One splitter plate is to serve every arc chute in a distribution board: breakers, residual current devices and main switch. Stacked, the plates draw in the arc between opening contacts and cut it into short pieces.

Each plate is held between two insulating cheeks, 12.2 mm apart and 1.5 mm thick. Their slots are 1.04 mm wide and 4.6 mm long, at a pitch of 1.95 mm. From the middle of the slots there is room for 6.8 mm toward the contacts and 8 mm away from them.

In the breakers the arc arrives between ceramic walls 6 mm apart. In the residual current devices a contact arm 3 mm thick swings past in the middle of the plates, and its nose comes within 4.5 mm of the slots' middle.

The plates meet arcs of up to 6 kA for a few milliseconds. A board takes 146, so we need 7.3 million a year.

The plate has to attract the arc, so it is magnetic: DC01 steel strip, 1 mm thick, blanked and zinc-plated. At 7.3 million a year, a flat blank with no bend is the cheapest form. At the slots' pitch it leaves 0.95 mm between plates.

The body is 12.2 mm wide, to fill the space between the cheeks, and 13.4 mm long. A tab 4 mm long stands out 1.5 mm in the middle of each side and ends flush with the cheek's outer face.

A V-shaped notch opens toward the contacts. Steel on both sides of it pulls the arc inward. Its mouth is about 7 mm wide, more than the 6 mm way from which the arc comes, and it is 7.1 mm deep with a rounded root. The swinging arm also needs it: where the nose reaches furthest in, the notch is 5.1 mm wide and leaves 1 mm on each side of the arm.

The model, in CadQuery:

```python
"""Arc plate. X across the pole, Y toward the contacts; the notch draws the arc in."""

import cadquery as cq

PLATE_T = 1
PLATE_L = 13.4
PLATE_W = 12.2
PLATE_TAB = 4
CHEEK_T = 1.5

top = PLATE_L / 2
tab = (
    cq.Workplane("XY")
    .box(PLATE_W + 2 * CHEEK_T, PLATE_TAB, PLATE_T)
    .edges("|Z")
    .fillet(PLATE_T / 2)
)
notch = (
    cq.Workplane("XY")
    .polyline([(-4, top + 1), (0, top - 8), (4, top + 1)])
    .close()
    .extrude(PLATE_T, both=True)
)
plate = (
    cq.Workplane("XY")
    .box(PLATE_W, PLATE_L, PLATE_T)
    .edges("|Z")
    .fillet(PLATE_T / 2)
    .union(tab)
    .cut(notch)
)

# root of the notch, then its two lips
plate = plate.edges("|Z").edges(cq.selectors.NearestToPointSelector((0, top - 8, 0))).fillet(0.6)
plate = (
    plate.edges("|Z")
    .edges(cq.selectors.BoxSelector((-4, top - 0.1, -PLATE_T), (4, top + 0.1, PLATE_T)))
    .fillet(PLATE_T / 2)
)

result = plate
```
